- Need: a wet compartment with three walls and a floor lacks the low barrier on its open left side, and a sealing face along that side's bottom and rear edge.
- Datum: y back from the cabinet's front, z up from the bench.
- Compartment walls: inner faces at y 186 and 342, tops at z 286.8. The floor falls 2.5° toward the barrier and meets it at z 20. All joints are watertight.
- Cabinet wall: parallel, 4 mm outside the barrier. Its access opening starts at z 55.
- A sponge strip 10 mm wide closes that gap: y 345.5 to 355.5 at the rear, and z 40 to 50 along the bottom, where it runs from y 172.5 to 355.5.
- Spacers with a 7.1 mm shank set the gap: at y 363, z 39, 99, 159, 219 and 279; and at y 165, z 39.
- Drain nipple: 13 mm bore at y 264; it must empty the floor.
- Load: 30 mm of water. 400 a year.

Barrier and sealing face lie in one plane, so one flat L does both jobs and puts no joint under the sponge where the two meet. I laser cut it from 1 mm 304, which welds to the walls and floor.

The low leg runs from y 158 to 370 and from z 15 to 50. Its top edge carries the strip's full width and stays 5 mm below the access opening. Water 30 mm deep presses with only 0.3 kPa, so 1 mm is enough.

The upright leg is 28 mm wide, from y 342 to 370, and as tall as the compartment. That leaves room for the strip and, beside it, a row of spacers. Six 7.1 mm holes take the spacers, and their edges stay almost 4 mm from the strip.

The 13 mm drain hole is centred at z 26.5. Its lowest point is then at z 20, level with the floor, so no lip dams the water. Surface tension still holds back a film a millimetre or two deep along the barrier, which must be wiped up.

CAD program (CadQuery, mm):

```python
"""Well sill. The basin's fourth wall and the seal's rear flange, in one plane; its drain hole is level with the floor.
Drawn flat: x here is the datum's y, and y here is the datum's z. The sealing face is z = 0, and the sheet's thickness runs toward the compartment."""

import cadquery as cq

BOTTOM_Z = 15
TOP_Z = 295
SHEET = 1.2
PUMP_Y = 264
FRAME_SPAN = 136
END_T = 10
WELL_Y = (PUMP_Y - FRAME_SPAN / 2 - END_T, PUMP_Y + FRAME_SPAN / 2 + END_T)
WELL_T = 1
RIM_T = 1.5
ROOF_GAP = 5.5
RIM_Z = TOP_Z - SHEET - ROOF_GAP
WELL_TOP_Z = RIM_Z - RIM_T
JAMB_W = 28
JAMB_STANDOFF_D = 7.1
JAMB_STANDOFFS_Z = (-120, -60, 0, 60, 120)
FLOOR_Z = 20
SILL_TOP_Z = 50
DRAIN_BORE = 13
DRAIN_Z = FLOOR_Z + DRAIN_BORE / 2
DOOR_Z = (49, 269)
DOOR_MID_Z = sum(DOOR_Z) / 2
HINGE_Y = 346
HINGE_HOLE = 17

SIDES = (1, -1)
STANDOFFS = [(PUMP_Y - side * (HINGE_Y + HINGE_HOLE - PUMP_Y), DOOR_MID_Z + z) for side in SIDES for z in JAMB_STANDOFFS_Z]

front, rear = WELL_Y[0] - JAMB_W, WELL_Y[1] + JAMB_W
sill = (
    cq.Workplane("XY")
    .polyline([(front, BOTTOM_Z), (rear, BOTTOM_Z), (rear, WELL_TOP_Z), (WELL_Y[1], WELL_TOP_Z), (WELL_Y[1], SILL_TOP_Z), (front, SILL_TOP_Z)])
    .close()
    .extrude(WELL_T)
    .faces(">Z")
    .workplane(origin=(0, 0, WELL_T))
    .pushPoints([(PUMP_Y, DRAIN_Z)])
    .hole(DRAIN_BORE)
    .pushPoints([(y, z) for y, z in STANDOFFS if y > PUMP_Y or z < SILL_TOP_Z])
    .hole(JAMB_STANDOFF_D)
)

result = sill
```
